This rail is one side of the triangle at the top of a test robot's reaction cage. Two crown beams lie across it and bring the specimen's load. Positions are from the middle of its length.

- Supports: a node under each end, with an M12 thread at ±600 mm. A hollow dowel round each bolt, 20 mm with a 16 mm nose, must locate the rail's underside on the node; it is cut to suit the rail.
- Crown beams: square across the top at ±215 mm, each held by an M12 bolt right through. Two 10 x 16 mm spring pins, 16 mm either side of the bolt along the rail, enter half their length.
- Hanger screw: M12, right through from above, 140 mm to one side of the middle, with a washer on each face and a nut below.
- All these bolts are tightened to 70 N m on blasted, unpainted faces.
- Load: 2.7 kN up and down from each beam, both together, for 50,000 reversed cycles; up to 430 N m about each bolt.
- The next rails leave room to 700 mm from the middle.
- Indoors. Three a year.

Two loads of 2.7 kN, each 385 mm from its support, bend the middle with 1.04 kN m. I take 50 mm square S355 tube with 6 mm walls, sawn to 1,310 mm, drilled and reamed in a jig, then blasted and painted, with the faces under nodes, beams, washers and nuts masked.

The bolt holes decide the wall. With 13.5 mm holes through top and bottom, 9.4 cm³ of section modulus remains, so the stress is about 110 MPa each way. A 4 mm wall would have 138 MPa and about half the life.

At ±600 mm the top wall is opened to 20.5 mm and the bottom wall reamed to 16 mm. The dowel drops in from above, stands on the bottom wall, and its nose passes through to the node. That also keeps the bolt from crushing the tube.

The spring-pin holes are 10 mm and go right through the top wall. At 430 N m each pin carries 430/0.032 = 13.4 kN, or 224 MPa of bearing pressure on 6 mm of steel. There are further 13.5 mm holes at ±140 and ±353 mm.

The part in FreeCAD (millimetres):

```python
"""Right top rail."""

import FreeCAD as App
import Part
from FreeCAD import Vector
from math import cos, radians, sin

DOWN = Vector(0, 0, -1)
SIDES = (1, -1)
COS30 = cos(radians(30))
SIN30 = sin(radians(30))
CLEAR = {"M12": 13.5}
SLEEVE_HOLE = 20.5
NOSE_D = 16


def drilled(at, way, d, depth):
    return Part.makeCylinder(d / 2, depth, at, way)


TUBE, TUBE_R = 50, 6
TUBE_WALL, HEAVY_WALL = 4, 6  # top rails and crown, which the specimen bends, have the heavy wall
RAIL_L, RAIL_OUT, RAIL_BOLT = 1310, 452, 600
RAIL_SPARE = 140  # one of these two holes takes the hanger screw; the other is spare
CROWN_HALF = 215
CROWN_FAR = -(RAIL_OUT - CROWN_HALF * COS30) / SIN30  # where a crown beam crosses its second rail
RAIL_CROSSING = -CROWN_FAR * COS30 - CROWN_HALF * SIN30
CROWN_PIN_D, CROWN_PIN_L, SQUARE_PIN_OUT = 10, 16, 16


def across_tube(places):
    """Bolt holes."""
    return [drilled(Vector(x, 0, TUBE / 2), DOWN, CLEAR["M12"], TUBE) for x in places]


def for_noses(places):
    """The sleeve passes the near wall, and its nose fits the far one."""
    return [drilled(Vector(x, 0, TUBE / 2), DOWN, d, depth) for x in places for d, depth in ((NOSE_D, TUBE), (SLEEVE_HOLE, TUBE / 2))]


def either_way(*places):
    return [s * x for x in places for s in SIDES]


def pin_holes(x, z, way, out):
    """For the two spring pins beside the bolt at x."""
    return [drilled(Vector(x + s * out, 0, z), way, CROWN_PIN_D, CROWN_PIN_L / 2 + 1) for s in SIDES]


RIGHT_RAIL_PINS = [hole for x in either_way(CROWN_HALF) for hole in pin_holes(x, TUBE / 2, DOWN, SQUARE_PIN_OUT)]
TOP_RAIL_HOLES = for_noses(either_way(RAIL_BOLT)) + across_tube(either_way(RAIL_SPARE, CROWN_HALF, RAIL_CROSSING))


def corner_radius(wall):
    return TUBE_R * wall / TUBE_WALL


def rounded_bar(length, width, radius):
    """A square bar along x, centred on the origin, with its long edges rounded."""
    bar = Part.makeBox(length, width, width, Vector(-length / 2, -width / 2, -width / 2))
    return bar.makeFillet(radius, [e for e in bar.Edges if e.BoundBox.XLength > length / 2])


length = RAIL_L
holes = TOP_RAIL_HOLES + RIGHT_RAIL_PINS
width = TUBE
wall = HEAVY_WALL

tube = rounded_bar(length, width, corner_radius(wall))
tube = tube.cut(rounded_bar(length, width - 2 * wall, corner_radius(wall) - wall))
for hole in holes:
    tube = tube.cut(hole)

result = tube.removeSplitter()
Part.show(result)
```
